The last gear of a servo and its output shaft turn 270 degrees in two 6 × 10 × 3 mm ball bearings, whose lower faces lie at 0 and 14.4 mm, and pass up to 2.0 N·m to an arm through a standard 25-tooth spline, 5.8 mm over the teeth, with an M3 thread in the shaft's end at 22.4 mm. A 10-tooth pinion, module 0.5, shifted out by 0.4 module, drives it from 10.75 mm away between 6.7 and 11.2 mm; the case leaves 17.4 mm across, and a wheel above that height leaves the shaft 3.5 mm of radius. At the lower end it turns a potentiometer through a plastic coupler, 4 mm across and 3 mm long with one flat 1.4 mm from the axis, which faces the pinion at mid-travel and must keep its angle to the spline; 60,000 a year.

Teeth, spline and coupler pocket must keep their angles to each other, so all three come from one mould. The part is metal injection moulded in 42CrMo4, then tapped, hardened and ground on both journals.

The pinion's centre distance gives 33 teeth, 17.1 mm over the tips. At 2.0 N·m they carry 242 N, so the face is 4 mm and the roots are rounded to 0.2 mm. It stands midway between the bearings, which then share the tooth load equally.

The gear is cored from below to a 12 mm bore and a 2 mm web, which keeps the sections more even for sintering. Only 270 degrees of travel are used, so two idle teeth are topped and the mould's gate lies there, inside the tip circle.

Journals are 5.99 mm for a slip fit, with 0.2 mm of end play. A notch in the shaft's end marks the tooth that lines up with the coupler's flat.

The part in CadQuery (millimetres):

```python
"""Output gear, its potentiometer end down; z = 0 lies 4.4 mm above the lower bearing's lower face, from which the brief measures."""

import cadquery as cq
from math import acos, cos, hypot, pi, radians, sin, sqrt, tan

STAGES = [(0.3, 8, 43), (0.3, 11, 49), (0.4, 10, 35), (0.5, 10, 33)]  # (module, pinion teeth, wheel teeth) of each stage; this gear is the last one's wheel
SHIFT, PRESSURE_ANGLE = 0.4, 20  # pinions are shifted out, wheels in
OUTPUT_BACKLASH = 0.035
SHAFT_FLOAT = 0.2
WHEEL_Z = {1: (-0.9, 0.1), 2: (0.5, 1.9), 3: (6.8, 9.5), 4: (2.3, 6.3)}  # toothed rims; 4 is the output gear
LEAD_IN = 0.15
BEARING_W = 3
LOWER_BEARING_Z, UPPER_BEARING_Z = -4.4, 10.0
JOURNAL_D = 5.99
SHOULDER_D = 6.7
JOURNAL_ROOT = 0.1  # the grinding wheel's corner, which the bearing's chamfer clears
LOWER_SHOULDER, UPPER_SHOULDER = LOWER_BEARING_Z + BEARING_W, UPPER_BEARING_Z - SHAFT_FLOAT
RIM_BORE, WEB_T = 12, 2  # the output gear is cored out from below
OUTPUT_ROOT_R = 0.2  # its mould rounds the roots of the teeth, as the hob does on the other gears
GATE_FLAT = 8.3  # from the axis; it tops two teeth that the travel never brings into mesh, so the mould's gate lies inside the tip circle
SPLINE_TEETH, SPLINE_D, SPLINE_ROOT = 25, 5.8, 5.2
SPLINE_Z, SHAFT_END = 14.6, 18.0
M3 = 3
M3_CORE = 2.5
SHAFT_THREAD_L = 6
COUPLER_D = 4.0
COUPLER_FLAT = 1.4
COUPLER_L = 3.0
COUPLER_Z = LOWER_BEARING_Z + 0.1
INDEX_W = 0.6
INDEX_DEPTH = 0.3


def level(z):
    return cq.Workplane("XY", origin=(0, 0, z))


def polar(r, angle):
    return r * cos(angle), r * sin(angle)


def tip_d(module, teeth, shift):
    return module * (teeth + 2 + 2 * shift)


def tooth_flank(module, teeth, shift, r0, r1, thinner, count=5):
    """(radius, angle from the tooth's middle) along an involute flank."""
    alpha, pitch_r = radians(PRESSURE_ANGLE), module * teeth / 2
    base_r = pitch_r * cos(alpha)
    half = (module * (pi / 2 + 2 * shift * tan(alpha)) - thinner) / (2 * pitch_r) + tan(alpha) - alpha
    radii = [r0 + (r1 - r0) * k / (count - 1) for k in range(count)]
    rolls = [acos(min(base_r / r, 1)) for r in radii]
    return [(r, half - tan(a) + a) for r, a in zip(radii, rolls)]


def tooth_gaps(module, teeth, shift, backlash, root_fillet, z0, z1):
    """The gaps between involute teeth, the first tooth on +x."""
    root_r, rim_r, middle = module * (teeth / 2 - 1.25 + shift), tip_d(module, teeth, shift) / 2 + 0.1 * module, pi / teeth
    start_r = module * teeth / 2 * cos(radians(PRESSURE_ANGLE))
    flank = tooth_flank(module, teeth, shift, start_r, rim_r, backlash)
    left, right = [polar(r, a) for r, a in flank], [polar(r, 2 * middle - a) for r, a in flank]
    feet = polar(root_r, flank[0][1]), polar(root_r, 2 * middle - flank[0][1])
    gap = (
        level(z0)
        .moveTo(*feet[0])
        .lineTo(*left[0])
        .spline(left[1:], includeCurrent=True)
        .lineTo(*polar(rim_r + module, middle))
        .lineTo(*right[-1])
        .spline(right[-2::-1], includeCurrent=True)
        .lineTo(*feet[1])
        .threePointArc(polar(root_r, middle), feet[0])
        .close()
        .extrude(z1 - z0)
        .edges("|Z")
        .sort(lambda e: hypot(e.Center().x, e.Center().y))[:2]
        .fillet(root_fillet)
        .val()
    )
    return cq.Compound.makeCompound(
        [gap.moved(cq.Location((0, 0, 0), (0, 0, 1), 360 * k / teeth)) for k in range(teeth)]
    )


def spline_points():
    """The serration, the first tooth on +x."""
    crest, root, step = SPLINE_D / 2, SPLINE_ROOT / 2, 2 * pi / SPLINE_TEETH
    return [polar(r, (k + part) * step) for k in range(SPLINE_TEETH) for r, part in ((root, -0.4), (crest, -0.1), (crest, 0.1), (root, 0.4))]


def flatted(plane, d, flat):
    """A round with a flat, which faces +x and lies that far from the axis."""
    half = sqrt((d / 2) ** 2 - flat**2)
    return plane.moveTo(flat, -half).lineTo(flat, half).threePointArc((-d / 2, 0), (flat, -half)).close()


def output_gear_section():
    """(diameter, z) round the output gear."""
    module, _, teeth = STAGES[3]
    (z0, z1), tip, journal, r = WHEEL_Z[4], tip_d(module, teeth, -SHIFT), JOURNAL_D, JOURNAL_ROOT
    low, high, journal_end = LOWER_SHOULDER, UPPER_SHOULDER, UPPER_BEARING_Z + BEARING_W
    return [(M3_CORE, LOWER_BEARING_Z), (journal - 0.6, LOWER_BEARING_Z), (journal, LOWER_BEARING_Z + 0.3), (journal, low - r), (journal + 2 * r, low),
            (SHOULDER_D, low), (SHOULDER_D, z1 - WEB_T - 0.3), (SHOULDER_D + 0.6, z1 - WEB_T), (RIM_BORE - 0.6, z1 - WEB_T), (RIM_BORE, z0), (tip, z0), (tip, z1),
            (SHOULDER_D + 0.6, z1), (SHOULDER_D, z1 + 0.3), (SHOULDER_D, high), (journal + 2 * r, high), (journal, high + r), (journal, journal_end),
            (SPLINE_D + 0.02, journal_end + 0.3), (SPLINE_D + 0.02, SHAFT_END - 0.4), (SPLINE_ROOT - 0.2, SHAFT_END), (M3_CORE, SHAFT_END)]


def output_gear_moulding():
    """Teeth, spline, index notch and the coupler's pocket come from one mould, and so keep their places to each other."""
    (module, _, teeth), (z0, z1) = STAGES[3], WHEEL_Z[4]
    gear = (
        cq.Workplane("XZ")
        .polyline([(d / 2, z) for d, z in output_gear_section()])
        .close()
        .revolve(360, (0, 0, 0), (0, 1, 0))
    )
    gear = gear.cut(tooth_gaps(module, teeth, -SHIFT, OUTPUT_BACKLASH, OUTPUT_ROOT_R, z0, z1))
    gear = gear.cut(level(z0).center(-GATE_FLAT - module / 2, 0).rect(module, RIM_BORE).extrude(z1 - z0))
    gear = gear.cut(level(SPLINE_Z).circle(SPLINE_D).polyline(spline_points()).close().extrude(SHAFT_END - SPLINE_Z))
    gear = gear.cut(level(SHAFT_END).center(SPLINE_D / 2, 0).rect(SPLINE_D, INDEX_W).extrude(-INDEX_DEPTH))
    gear = gear.cut(flatted(level(LOWER_BEARING_Z), COUPLER_D, COUPLER_FLAT).extrude(COUPLER_Z + COUPLER_L - LOWER_BEARING_Z))
    pocket_mouth = gear.faces("<Z").val().innerWires()[0]
    return gear.newObject(pocket_mouth.Edges()).chamfer(LEAD_IN)


result = output_gear_moulding().cut(level(SHAFT_END).circle(M3 / 2).extrude(-SHAFT_THREAD_L))
```
